Design the small pulley that takes a servo motor's drive, 0.64 N m at 3000 rpm, to a 36-tooth wheel 61.8 mm away at a reduction of 1.5 to 1, by an HTD 5M belt 9 mm wide. Measured down from the motor's flange face, the belt runs from 7.5 to 16.5 mm; the shaft is 14 mm in diameter and 30 mm long, with a 5 mm key from 11 to 27 mm that stands 2 mm proud, and a pilot fills the first 2.5 mm. The belt already lies on the wheel, which guides its lower edge, when the motor is lowered into it with the pulley on; the yearly number is 150.

A reduction of 1.5 from 36 teeth makes 24. The pulley is turned from 6061-T6 bar, its teeth are milled and the keyway is broached; the tooth load is only 0.64 / 0.0191 = 34 N.

The motor drops into a belt that is already in place, so the lower end of the teeth must be open. It has a 0.5 mm lead-in and no flange. The one flange, 1 mm thick and 2.2 mm high, is at the top, where the wheel does not hold the belt. The toothed length is 10.4 mm for a 9 mm belt.

Below the teeth a 23 mm hub, 10.5 mm long, carries the fixing. The key takes the torque. An M4 set screw, a quarter turn from the key, stops the pulley from sliding and has 4.5 mm of wall for its thread. Over the middle of the keyway 2.3 mm of hub remains, and at its corners, the thinnest place, 2.0 mm.

The model, in CadQuery:

```python
"""C pinion."""

import math
import cadquery as cq

LEAD_IN = 0.5


def pulley_r(teeth):
    return teeth * BELT_PITCH / math.tau - BELT_CORD


BELT_PITCH = 5
BELT_CORD = 0.57
TOOTH_R, TOOTH_SINK, RIM = 1.6, 0.55, 2.2  # groove radius, depth of its centre, height of a pulley's flange
C_TEETH = (36, 24, 55)
C_MOTOR = dict(shaft=14, key=5)
C_PINION = dict(teeth=C_TEETH[1], high=-6.1, flange=1, belt=-17.5, low=-28, hub=23, set_z=-23, set=4, motor=C_MOTOR)


def chamfered(points):
    """The corners of a profile; a third number chamfers that corner."""
    corners = []
    for k, (u, v, *size) in enumerate(points):
        for other in (points[k - 1], points[(k + 1) % len(points)]) if size else ():
            share = size[0] / math.dist((u, v), other[:2])
            corners.append((u + (other[0] - u) * share, v + (other[1] - v) * share))
        corners += [] if size else [(u, v)]
    return corners


def tooth_gaps(teeth, z, high):
    """The grooves of an HTD 5M pulley; they stop at its flange."""
    return (
        cq.Workplane("XY", origin=(0, 0, z))
        .polarArray(pulley_r(teeth) - TOOTH_SINK + TOOTH_R, 0, 360, teeth)
        .slot2D(4 * TOOTH_R, 2 * TOOTH_R)
        .extrude(high - z)
    )


def pinion_profile(p):
    r, bore = pulley_r(p["teeth"]), p["motor"]["shaft"] / 2
    return [(bore, p["high"], LEAD_IN), (r + RIM, p["high"]), (r + RIM, p["high"] - p["flange"]), (r, p["high"] - p["flange"]), (r, p["belt"], LEAD_IN), (p["hub"] / 2, p["belt"]),
            (p["hub"] / 2, p["low"], LEAD_IN), (bore, p["low"])]


def key_top(motor):
    return motor["shaft"] / 2 + 0.4 * motor["key"]


p = C_PINION

motor = p["motor"]
pulley = (
    cq.Workplane("XZ")
    .polyline(chamfered(pinion_profile(p)))
    .close()
    .revolve(360, (0, 0, 0), (0, 1, 0))
)
pulley = pulley.cut(tooth_gaps(p["teeth"], p["belt"], p["high"] - p["flange"]))

# keyway, 0.2 clear over the key; 2.2 deep, where DIN 6885 gives 2.3
keyway_x = key_top(motor) + 0.2
keyway = cq.Workplane("XY").center(keyway_x / 2, 0).rect(keyway_x, motor["key"]).extrude(p["low"])
pulley = pulley.cut(keyway)

set_hole = cq.Workplane("XZ", origin=(0, 0, p["set_z"])).circle(p["set"] / 2).extrude(-p["hub"])
pulley = pulley.cut(set_hole)

result = pulley
```
